Design the flexible wall of an ultra-high-vacuum coupling. It spans two rigid necks whose ends face each other 57.8 mm apart. Going into each neck from its end, there is a 57.4 mm seat 1.6 mm deep, then a cone that opens to 58.2 mm over the next 1 mm. The joints there must be vacuum-tight and made from inside.

From rest it must close 10 mm, open 5 mm, tilt 8° or shift 1.5 mm sideways, one at a time, and last 10,000 full axial movements. Axial stiffness is limited to 20 N/mm. The atmosphere presses from outside, and its pull on the necks, with the spring force at full opening, may reach 500 N. Keep 45 mm clear inside. Bakes reach 250 °C. Quantity: 400 a year.

Stiffness decides the wall, since it rises with the cube of the thickness. I use one ply of 0.15 mm 316L strip, seam welded into a tube and hydroformed, which thins it to about 0.135 mm. I estimate 11 N/mm, still to be tested, as is the life.

Seven folds at 8.6 mm pitch make 60.2 mm, counted to mid-root just inside each neck. I let a formed bellows open by a tenth of that, 6 mm. The 1.5 mm shift uses 3 × 67.5 × 1.5 / 60.2 = 5.0 mm of it, and 8° of tilt uses 4.7 mm.

The folds are 78 mm outside and 57 mm inside, a ratio of 1.37 that forming can reach. The mean diameter of 67.5 mm gives a vacuum pull of about 360 N. The ring dies leave flat crests and roots with tight corners, which is where I expect fatigue to start.

Each end is trimmed to a straight cuff, which is rolled into its seat, flared onto the cone and laser welded at its edge. Held tight like this, it isn't lifted off by the heat.

The model, in CadQuery:

```python
"""Bellows, along Z. z = 0 is the end of the formed length before trimming; the necks' ends are at z = 5.5 and z = 63.3."""

import cadquery as cq

SLIP = 0.1  # play of a spigot in the seat that it is welded into
BELLOWS_OD, BELLOWS_ID, PITCH, FOLDS = 78, 57, 8.6, 7
PLY, WALL = 0.15, 0.135  # the strip, and what forming thins it to
FOLD_FLAT, FOLD_R = 0.4 * PITCH, 0.3  # the forming dies give flat crests and roots, not half-round ones
FORMED_L, TRIM = (FOLDS + 1) * PITCH, 2.9  # a spare half fold is trimmed off each end, and its root is left as a straight cuff
SEAT_D = BELLOWS_ID + 2 * PLY + SLIP
FLARE_D, FLARE_L = SEAT_D + 0.8, 1

crest, root, cuff = (BELLOWS_OD - WALL) / 2, (BELLOWS_ID + WALL) / 2, (SEAT_D - WALL) / 2
flats = [cuff, *[crest, root] * (FOLDS - 1), crest, cuff]
bends = [(r, (k * PITCH + side * FOLD_FLAT) / 2) for k, r in enumerate(flats, 1) for side in (-1, 1)]
flare = [((FLARE_D - WALL) / 2, TRIM), (cuff, TRIM + FLARE_L)]
middle = [cq.Vector(r, z) for r, z in [*flare, *bends[1:-1], *[(r, FORMED_L - z) for r, z in reversed(flare)]]]


def normal(a, b):
    """Unit normal to the left of the line from a to b."""
    d = (b - a).normalized()
    return cq.Vector(-d.y, d.x)


def skin(offset):
    """One skin of the wall: its first point, three points for each bend's arc, its last point."""
    points = [middle[0] + normal(*middle[:2]) * offset]
    for a, b, c in zip(middle, middle[1:], middle[2:]):
        n1, n2 = normal(a, b), normal(b, c)
        bisector = (n1 + n2).normalized()
        radius = FOLD_R if n1.cross(n2).z > 0 else -FOLD_R  # positive where the bend turns left
        centre = b + bisector * (radius / bisector.dot(n1))
        points += [centre + n * (offset - radius) for n in (n1, bisector, n2)]
    return [*points, middle[-1] + normal(*middle[-2:]) * offset]


left, right = skin(WALL / 2), skin(-WALL / 2)[::-1]
profile = cq.Workplane("XZ").moveTo(right[-1].x, right[-1].y)
for points in (left, right):
    profile = profile.lineTo(points[0].x, points[0].y)
    for start, mid, end in zip(points[1::3], points[2::3], points[3::3]):
        profile = profile.lineTo(start.x, start.y).threePointArc((mid.x, mid.y), (end.x, end.y))
    profile = profile.lineTo(points[-1].x, points[-1].y)

result = profile.close().revolve(360, (0, 0, 0), (0, 1, 0))
```
